Vibration on a forklift would slowly turn the pressure-setting screw of its relief valve. This part locks the screw.

- The screw has a 3/8-32 thread, and stands at least 9.5 mm out of the valve's body.
- A cap goes on the same screw afterwards, rests on this part, and needs 3 mm of thread or more.
- The body's end is flat, a hexagon 28.6 mm across flats.
- Oil and spring push the screw outward with about 400 N.
- A fitter must be able to hold the setting while locking it.
- 2,000 a year, painted with the valve.

Of the screw's 9.5 mm, the nut takes 6 and leaves 3.5 for the cap. Six millimetres is more than seven turns of the fine thread, ample for 400 N and the locking torque.

It is turned from 25.4 mm hexagon bar, a stock size, in free-cutting steel. That is narrower than the body, so the whole nut bears on the body's end, and a spanner turns it while a key holds the screw. Drilling, threading, chamfering and parting off take one set-up. Both ends are chamfered at 30°, so it fits either way up.

The model, in CadQuery:

```python
"""Jam nut."""

from math import cos, radians, tan
import cadquery as cq

UNEF_3_8 = (9.525, 0.794, 8.7)
JAM_AF = 25.4
JAM_T = 6


def turned(points):
    """A round body from its half section, given as (radius, place along the axis)."""
    return cq.Workplane("XZ").polyline(points).close().revolve(360, (0, 0, 0), (0, 1, 0))


def hexagon(af, start, stop):
    """A length of hexagon bar with both ends chamfered at 30 degrees."""
    inner, outer = af / 2 - 0.3, 0.6 * af
    drop = (outer - inner) * tan(radians(30))
    return (
        cq.Workplane("XY")
        .workplane(offset=start)
        .polygon(6, af / cos(radians(30)))
        .extrude(stop - start)
        .intersect(
            turned([(0, start), (inner, start), (outer, start + drop), (outer, stop - drop), (inner, stop), (0, stop)])
        )
    )


af = JAM_AF
height = JAM_T
thread = UNEF_3_8

result = hexagon(af, 0, height).faces(">Z").workplane().hole(thread[0])
```
